Staff run a kitchen slicing machine from a small housing on the cabinet's side wall. This part is the housing's front and outer side. Separate flat sheets close its back, top and bottom and follow its shape.

It must hold:
- a touchscreen with a frame of 106 × 132 mm, upright. Its body is 77.4 × 103.4 mm, with corners of 2 mm radius, and 30 mm deep, and four M4 screws stand at 92 × 118 mm;
- an emergency stop button for a 22 mm hole, with a 40 mm head;
- a reset button for a 22 mm hole, with a 30 mm head. Both buttons reach 36 mm behind the panel.

The buttons go below the screen. The housing may stand out 140 mm from the wall and be 240 mm high. Screen screws are driven from the front; the space behind them is hard to reach. Greasy hands and wet cloths. Yearly need: 150.

One bend gives both faces, so this is an L of 1.2 mm stainless 304, laser-cut and folded with a 1.5 mm inside radius. It has no seam at the corner that hands touch.

The front is 120 mm wide, which leaves 7 mm beside the screen's frame, and 210 mm high. The screen is centred 135 mm up, in a 78 × 104 mm window. The buttons sit 35 mm up, in 22.3 mm holes. The stop button's head then ends 14 mm below the frame, and 13 mm separates the two heads, so neither is pressed by mistake for the other.

The side is 50 mm deep and covers the buttons' 36 mm bodies. Four 5.4 mm holes take pressed-in M4 nuts, because a loose nut would be hard to hold once the housing is closed.

CAD program (build123d, mm):

```python
"""Pod."""

from build123d import *

SKIN, SKIN_R = 1.2, 1.5  # the sheet's thickness and its inside bend radius
CLINCH = {3: 4.2, 4: 5.4, 5: 6.4, 6: 8.7}  # holes for clinch nuts
POD_W = 120
POD_SIDE = 50
POD_Z0 = 560
POD_H = 210
SCREEN_AT, STOP_AT, RESET_AT = (-POD_W / 2, POD_Z0 + 135), (-80, POD_Z0 + 35), (-32, POD_Z0 + 35)
SCREEN_W, SCREEN_H, SCREEN_SCREWS = 78, 104, [(u, v) for u in (-46, 46) for v in (-59, 59)]  # 4.3 inch panel
BUTTON_HOLE = 22.3
X, Y, Z = Vector(1, 0, 0), Vector(0, 1, 0), Vector(0, 0, 1)
CUT = Mode.SUBTRACT


def at(point, way=Z, across=None):
    """A place whose z points along way."""
    return Location(Plane(origin=point, z_dir=way, x_dir=across or (Y if abs(way.X) > 0.5 else X)))


def on(axis, level, u, v):
    """The point (u, v) of the plane across an axis: y and z across X, x and z across Y, x and y across Z."""
    return Vector(level, u, v) if axis.X else Vector(u, level, v) if axis.Y else Vector(u, v, level)


def across(axis, level):
    """The sketch plane across an axis."""
    return Plane.YZ.offset(level) if axis.X else Plane.XZ.offset(-level) if axis.Y else Plane.XY.offset(level)


def prism(sketch, axis, start, end, mode=Mode.ADD):
    """A sketch extruded along an axis."""
    extrude(across(axis, start) * sketch, amount=end - start, dir=axis, mode=mode)


def outline(points, r=0):
    """A polygon; a corner is rounded by its third number, or by r."""
    with BuildSketch() as sketch:
        with BuildLine():
            Polyline([p[:2] for p in points], close=True)
        make_face()
        for u, v, *own in points:
            if radius := (own or [r])[0]:
                fillet(sketch.vertices().sort_by_distance((u, v, 0))[0], radius)
    return sketch.sketch


def rectangle(u0, u1, v0, v1, r=0):
    return outline([(u0, v0), (u1, v0), (u1, v1), (u0, v1)], r)


def rounds(d, axis, start, end, points=((0, 0),), mode=Mode.ADD):
    """Cylinders along an axis."""
    with Locations(*[at(on(axis, (start + end) / 2, *p), axis) for p in points]):
        Cylinder(d / 2, abs(end - start), mode=mode)


def holes(d, axis, start, end, points=((0, 0),)):
    rounds(d, axis, start, end, points, CUT)


def folded(points, t, r):
    """The section of a bent sheet. points follow one face, the metal lies to their left, r is the inside radius."""
    line = [Vector(*p) for p in points]
    lefts = [Z.cross(b - a).normalized() for a, b in zip(line, line[1:])]
    shifts = [lefts[0], *((a + b) / (1 + a.dot(b)) for a, b in zip(lefts, lefts[1:])), lefts[-1]]
    turns = [None, *(a.cross(b).Z > 0 for a, b in zip(lefts, lefts[1:])), None]
    face = [(p.X, p.Y, 0 if left is None else r + t * left) for p, left in zip(line, turns)]
    back = [((p + s * t).X, (p + s * t).Y, 0 if left is None else r + t * (not left)) for p, s, left in zip(line, shifts, turns)]
    return outline(face + back[::-1])


with BuildPart() as pod:
    prism(folded([(-POD_W, POD_SIDE), (-POD_W, 0), (0, 0)], SKIN, SKIN_R), Z, 0, POD_H)
    u, v = SCREEN_AT[0], SCREEN_AT[1] - POD_Z0
    prism(rectangle(u - SCREEN_W / 2, u + SCREEN_W / 2, v - SCREEN_H / 2, v + SCREEN_H / 2, 2), Y, 0, SKIN, CUT)
    holes(CLINCH[4], Y, 0, SKIN, [(u + du, v + dv) for du, dv in SCREEN_SCREWS])
    holes(BUTTON_HOLE, Y, 0, SKIN, [(x, z - POD_Z0) for x, z in (STOP_AT, RESET_AT)])

result = pod.part
```
